At the top of a robot's lifting shaft, a stop has to land on a foam bumper if the shaft runs down too far. The shaft ends in an M20 x 1 external thread 11 mm long, and the stop's top is to be flush with the shaft's end. The bumper is a ring, 35 mm outside and 22 mm inside, in a tube of 42 mm bore which the stop must enter without touching, fastener included. The worst landing presses with about 1.8 kN. The shaft turns and reverses quickly all day, so nothing may work loose, yet a fitter must be able to remove the stop. 300 a year.

A ring screwed onto the M20 x 1 end carries 1.8 kN on its thread. Clamping alone would be a poor bet: an M4 at 3 kN and friction of 0.12 hold about 2π × 3 × 0.12 = 2.3 kN, little above the load.

The constant reversing could still unscrew it, so the ring is slit on one side, 1.5 mm wide, and an M4 screw across the slit locks the thread. The screw itself goes in with medium-strength thread lock, which a fitter can still undo with a hex key.

The ring is 37 mm across and 9 mm high. It covers the bumper except at the slit and the notch, and engages 9 mm of thread. A notch gives the screw head a flat seat. The head's corner sweeps about 40 mm, which leaves 1 mm to the tube.

C45 gives the small M4 thread a strong wall. The ring is turned and threaded, then drilled, tapped and slit on the mill, and nickel plated against rust.

The model, in build123d:

```python
"""End collar. z = 0 is the face that lands on the bumper; the top, flush with the shaft's end, is at z = 9.
The M20 x 1 and M4 threads are drawn as plain holes of 20 and 4 mm."""

from build123d import *

CUT = Mode.SUBTRACT
CENTRE = [(0, 0)]
CLEAR = {3: 3.4, 4: 4.5, 5: 5.5, 6: 6.6, 8: 9.0, 10: 11.0}  # ISO 273 medium clearance holes
LEAD_IN = 0.5
SHAFT_D = 20
COLLAR_D, COLLAR_T, COLLAR_SLIT = 37, 9, 1.5
CLAMP, CLAMP_NOTCH = Plane((13.5, 7, COLLAR_T / 2), (1, 0, 0), (0, 1, 0)), 9.7


def rounds(d, z0, z1, at=CENTRE, mode=Mode.ADD):
    with Locations(*[(x, y, (z0 + z1) / 2) for x, y in at]):
        Cylinder(d / 2, abs(z1 - z0), mode=mode)


def block(x0, x1, y0, y1, z0, z1, mode=Mode.ADD):
    with Locations(((x0 + x1) / 2, (y0 + y1) / 2, (z0 + z1) / 2)):
        Box(x1 - x0, y1 - y0, z1 - z0, mode=mode)


def turned(profile, x=0, mode=Mode.ADD):
    """Revolves points (r, z), or (r, z, corner radius), about the upright at x."""
    with BuildSketch() as s:
        Polygon(*[p[:2] for p in profile], align=None)
        for r, z, radius in (p for p in profile if len(p) == 3):
            fillet(s.vertices().sort_by_distance((r, z, 0))[0], radius)
    revolve(Pos(x, 0, 0) * Rot(90, 0, 0) * s.sketch, Axis((x, 0, 0), (0, 0, 1)), mode=mode)


def lathed(outside, inside):
    """A turned piece from its outer and inner profile, both from the low end up."""
    turned(outside + inside[::-1])


def stop_collar_profile():
    r, bore, c = COLLAR_D / 2, SHAFT_D / 2, LEAD_IN
    return [(r - c, 0), (r, c), (r, COLLAR_T - c), (r - c, COLLAR_T)], [(bore + c, 0), (bore, c), (bore, COLLAR_T - c), (bore + c, COLLAR_T)]


with BuildPart() as p:
    lathed(*stop_collar_profile())
    block(0, COLLAR_D, -COLLAR_SLIT / 2, COLLAR_SLIT / 2, 0, COLLAR_T, CUT)
    block(CLAMP_NOTCH, COLLAR_D, CLAMP.origin.Y, COLLAR_D, 0, COLLAR_T, CUT)
    with Locations(CLAMP):
        rounds(CLEAR[4], -CLAMP.origin.Y, 0, mode=CUT)
        rounds(4, -COLLAR_D, 0, mode=CUT)

result = p.part
```
